The return idler of a robot's drive belt needs a bracket that slides 3 mm either way to set the belt's tension; 300 a year, indoors. Take the shelf under the idler as z 0, the idler's axis as x 0 and the belt's middle as y 0: the idler turns on an 8 mm pin along y at z 25, is 33.4 mm across its flanges, and its clamped stack ends at y 12.5; the pin runs on to y 23 and has an M4 thread in that end. Two 6 mm dowels stand 8 mm out of the shelf at x −3 and 33, y 21.5, M5 threads lie at x 23.5, y −13 and −2, and an M5 jack screw comes from +x along y 0, z 25. The belt pulls toward −x with up to 950 N, a fixed plate stands at x 44, and a motor hangs above z 45.

Belt and jack screw lie on one line, so I let the force cross the bracket as directly as I can. An 18 mm thick cheek beside the idler holds the pin, and a 9 mm arm reaches across in front of it to the jack screw's thread. At the arm's root, 950 N x 12.5 mm = 11.9 N m bends a 34 x 9 section to about 26 MPa, which is little for 6061-T6.

A groove 6.06 wide and 8.5 deep runs over both dowels and keeps the pin square while the bracket slides. The pin's seat is 8.02 mm, 11 deep, reamed square to that groove, with a screw hole behind it.

The foot is 7 mm thick and starts 13 mm in front of the pin's axis, so the idler's flanges clear its edge by 5.5 mm, and the fillet beside the cheek by 4.2 mm. Its two slots have 6 mm of travel. The front ends at x 41, which leaves just the 3 mm of movement before the fixed plate.

I mill it from a block in four set-ups. A casting would need nearly all these faces machined anyway.

CAD program (build123d, mm):

```python
"""X idler bracket.

Drawn where it sits in the robot: the brief's origin lies at x 359, y -24, z 117 here, with the axes the same way round.
"""

import math
from collections import namedtuple
from build123d import *

PX = (1, 0, 0)
NX = (-1, 0, 0)
PY = (0, 1, 0)
PZ = (0, 0, 1)
UP = (Align.CENTER, Align.CENTER, Align.MIN)
LEAD_IN, SLIP = 0.5, 0.02  # chamfer of every seat, and play of a seat that is joined by hand
PITCH = {3: 0.5, 4: 0.7, 5: 0.8, 6: 1, 12: 1, 16: 1.5, 25: 1.5, 32: 1.5}
CLEAR = {3: 3.4, 4: 4.5, 5: 5.5, 6: 6.6}
Holes = namedtuple("Holes", "at way d depth kind blind head", defaults=("drill", False, None))
Belt = namedtuple("Belt", "width cord back tooth crest flank rounding flange")
AT3 = Belt(20, 0.2, 0.8, 1.1, 1.5, 25, 0.2, 1.6)  # the drive belt: AT3, steel cord
BELT_PITCH = 3
X_DRIVE_TEETH = 32
X_BELT_L = 672
FLANGE_T = 1
BELT_PLAY = 1
FLANGED_W = AT3.width + BELT_PLAY + 2 * FLANGE_T


def pitch_r(teeth):
    return teeth * BELT_PITCH / math.tau


def centres(length, small, big):
    """Centre distance of two pulleys in a belt of that length."""
    b = length - (small + big) * BELT_PITCH / 2
    return (b + math.sqrt(b * b - 8 * (pitch_r(big) - pitch_r(small)) ** 2)) / 4


B698 = (8, 19, 6)
SLOT_TRAVEL = 6
FRAME_HALF = 43
SHELF_Z = 117
DOWEL_D = 6
SHAFT_X, X_BELT_Y, X_BELT_Z = 71, -24, 142
X_IDLER_X = SHAFT_X + centres(X_BELT_L, X_DRIVE_TEETH, X_DRIVE_TEETH)
X_IDLER_SLOTS = [(382.5, -37), (382.5, -26)]
X_IDLER_FOOT = 7
X_IDLER_WALL = 18
X_PIN_DEPTH = 11
X_SHIM = (8.1, 11, 1)
X_CHEEK_FACE = X_BELT_Y + FLANGED_W / 2 + X_SHIM[2]
X_GUIDE_Y = X_CHEEK_FACE + X_IDLER_WALL / 2


def facing(point, way, across=None):
    """A place whose z points along way."""
    return Plane(origin=point, x_dir=across or (PY if abs(way[0]) > 0.5 else PX), z_dir=way).location


def drilled(holes):
    """Diameter and full depth of the drill that comes before the tap or reamer."""
    if holes.kind == "tap":
        return holes.d - PITCH[holes.d], holes.depth + 2.5 * PITCH[holes.d] * holes.blind
    if holes.kind == "ream":
        return round(holes.d - 0.2, 1), holes.depth + holes.blind
    return holes.d, holes.depth


def drill(*patterns):
    for holes in patterns:
        d, depth = drilled(holes)
        with Locations(*[facing(p, holes.way) for p in holes.at]):
            Cylinder(holes.d / 2, holes.depth, align=UP, mode=Mode.SUBTRACT)
            if holes.blind:
                Cylinder(d / 2, depth, align=UP, mode=Mode.SUBTRACT)
                with Locations((0, 0, depth)):
                    Cone(d / 2, 0, d / 2 * math.tan(math.radians(20)), align=UP, mode=Mode.SUBTRACT)
            if holes.head and len(holes.head) == 2:
                Cylinder(holes.head[0] / 2, holes.head[1], align=UP, mode=Mode.SUBTRACT)
            elif holes.head or holes.kind == "ream":
                mouth = holes.head[0] if holes.head else holes.d + 2 * LEAD_IN
                Cone(mouth / 2, holes.d / 2, (mouth - holes.d) / 2, align=UP, mode=Mode.SUBTRACT)


def seat(points, way, d, depth):
    """A bored seat with a flat floor and a lead-in."""
    with Locations(*[facing(p, way) for p in points]):
        Cylinder(d / 2, depth, align=UP, mode=Mode.SUBTRACT)
        Cone(d / 2 + LEAD_IN, d / 2, LEAD_IN, align=UP, mode=Mode.SUBTRACT)


def slab(x, y, z, mode=Mode.ADD):
    """A box between the limits given on each axis."""
    with Locations((sum(x) / 2, sum(y) / 2, sum(z) / 2)):
        Box(abs(x[1] - x[0]), abs(y[1] - y[0]), abs(z[1] - z[0]), mode=mode)


def outline(corners, plane=Plane.XY, inset=0):
    """A sketch through corners (u, v) or (u, v, radius)."""
    with BuildSketch(plane) as sketch:
        Polygon(*[c[:2] for c in corners], align=None)
        for u, v, r in (c for c in corners if len(c) > 2 and c[2]):
            fillet(sketch.vertices().sort_by_distance((u, v, 0))[0], r)
        if inset:
            offset(amount=-inset)
    return sketch.sketch


X_CHEEK = (X_CHEEK_FACE, X_CHEEK_FACE + X_IDLER_WALL)
X_BRACKET_X, X_BRACKET_TOP, X_BRACKET_R = (X_IDLER_X - 12, 400), X_BELT_Z + 9, 5.5
X_GUIDE_W, X_GUIDE_DEPTH = DOWEL_D + 0.06, 8.5


def x_bracket_plan(rear, near):
    """The cheek that carries the pin, and an arm that reaches across in front of the idler."""
    (heel, front), (face, back) = X_BRACKET_X, X_CHEEK
    return [(heel, face, 1), (rear, face, X_BRACKET_R), (rear, near, 1), (front, near, 1), (front, back, 1), (heel, back, 1)]


X_BRACKET_FOOT, X_BRACKET_BODY = x_bracket_plan(372, -FRAME_HALF), x_bracket_plan(391, X_BELT_Y - 6)
X_BRACKET_SCREW = Holes([(X_IDLER_X, X_CHEEK_FACE, X_BELT_Z)], PY, CLEAR[4], X_IDLER_WALL)
X_BRACKET_JACK = Holes([(X_BRACKET_X[1], X_BELT_Y, X_BELT_Z)], NX, 5, X_BRACKET_X[1] - X_BRACKET_BODY[2][0], "tap")

with BuildPart() as bracket:
    extrude(outline(X_BRACKET_FOOT, Plane.XY.offset(SHELF_Z)), X_IDLER_FOOT, dir=PZ)
    extrude(outline(X_BRACKET_BODY, Plane.XY.offset(SHELF_Z)), X_BRACKET_TOP - SHELF_Z, dir=PZ)
    slab(X_BRACKET_X, (X_GUIDE_Y - X_GUIDE_W / 2, X_GUIDE_Y + X_GUIDE_W / 2), (SHELF_Z, SHELF_Z + X_GUIDE_DEPTH), Mode.SUBTRACT)
    seat(X_BRACKET_SCREW.at, PY, B698[0] + SLIP, X_PIN_DEPTH)
    drill(X_BRACKET_SCREW, X_BRACKET_JACK)
    with BuildSketch(Plane.XY.offset(SHELF_Z)):
        with Locations(*X_IDLER_SLOTS):
            SlotCenterToCenter(SLOT_TRAVEL, CLEAR[5])
    extrude(amount=X_IDLER_FOOT, mode=Mode.SUBTRACT)

result = bracket.part
```
